A dining chair's seat frame needs its front member, between two side rails that end at x = ±105 mm. The datum is the middle of the seat's underside, with y to the rear. The side rails have 8.1 mm holes in these faces at y = -194 and -176, 10 mm above the underside, and the frame is 30 mm thick. A 9 mm panel lies flush on top and reaches forward to y = -186. An arched brace touches the underside at (0, -187) and is held by a 5 mm screw with 18 mm of thread. The worst case is a 1,300 N sitter perched on the middle of the front edge, with the legs 159 mm either side. The chair is used indoors.

Perched at the middle, the sitter gives 1,300 × 318 / 4 = 103 N·m if the brace is ignored. I use oak with the grain along the rail, about 50 mm deep from front to rear. Below the 9 mm rebate 21 mm of wood remains, and with the rim in front the stress is about 21 MPa, well inside oak's range.

The ends are the weaker place, since end grain glues poorly to the side rails. Each takes two 8 mm dowels, in 8.1 mm holes 18.5 mm deep. They sit low, where the joint tries to open, and clear of the rebate above.

The rail is routed from both faces, with a 6 mm round on the top edge and 3 mm below. The front is gently curved. The brace's pilot is 18.5 mm deep, so it stops short of the top, and it is bored through the brace itself on the dry-cramped chair.

The model, in CadQuery:

```python
"""Front rail."""

import math
import cadquery as cq

SEAT_T = 30
SEAT_TOP_R, SEAT_UNDER_R = 6, 3
SEAT_OUTLINE = [(0, -220, 1000), (180, -198, 70)]  # the front corners: x, y, radius
PANEL_OUTLINE = [(0, -192, 800), (154, -173, 70)]
PANEL_SIDE = (186, 0)
OPENING_Y = -163  # front edge of the opening under the panel
PANEL_T = 9
FRONT_JOINT_X, FRONT_DOWELS_Y = 105, (-194, -176)
DOWEL_D, DOWEL_L, DOWEL_Z = 8, 35, 10
DOWEL_PLAY = 0.1  # round a dowel
ARCH_D = 25
CROWN_FLAT = 2
HEAD_SINK = 1
CROWN_SCREW = (5, 40)
CROWN_Y = -186.473  # where the crown of the front arch meets the seat


def front_rail_blank():
    """The stretch of the seat's rounded front edge between the joints."""
    (x0, y0, radius), (x1, y1, _) = SEAT_OUTLINE
    centre_y = y0 + radius * math.hypot(x1 - x0, y1 - y0) / (x1 - x0)
    stretch = cq.Workplane("XY").box(
        2 * FRONT_JOINT_X, OPENING_Y - y0, SEAT_T, centered=(True, False, False)
    ).translate((0, y0, 0))
    return (
        cq.Workplane("XY", origin=(0, centre_y, 0))
        .circle(radius)
        .extrude(SEAT_T)
        .faces(">Z").edges().fillet(SEAT_TOP_R)
        .faces("<Z").edges().fillet(SEAT_UNDER_R)
        .intersect(stretch)
    )


def panel_rebate():
    """The front of the recess that the panel lies in."""
    half = [(x, y) for x, y, _ in PANEL_OUTLINE] + [PANEL_SIDE]
    corners = half + [(-x, y) for x, y in half[::-1] if x]
    panel = (
        cq.Workplane("XY", origin=(0, 0, SEAT_T - PANEL_T))
        .polyline(corners).close()
        .extrude(PANEL_T)
    )
    for _, y, r in PANEL_OUTLINE:
        panel = panel.edges("|Z").filter(lambda e: abs(e.Center().y - y) < 0.01).fillet(r)
    return panel


dowel_holes = (
    cq.Workplane("YZ", origin=(FRONT_JOINT_X, 0, 0))
    .pushPoints([(y, DOWEL_Z) for y in FRONT_DOWELS_Y])
    .circle((DOWEL_D + DOWEL_PLAY) / 2)
    .extrude(-(DOWEL_L / 2 + 1))
)

screw_d, screw_length = CROWN_SCREW
grip = ARCH_D - CROWN_FLAT - HEAD_SINK
pilot = (
    cq.Workplane("XY", origin=(0, CROWN_Y, 0))
    .circle(0.7 * screw_d / 2)
    .extrude(screw_length - grip + 0.5)
)

result = (
    front_rail_blank()
    .cut(panel_rebate())
    .cut(dowel_holes)
    .cut(dowel_holes.mirror("YZ"))
    .cut(pilot)
)
```
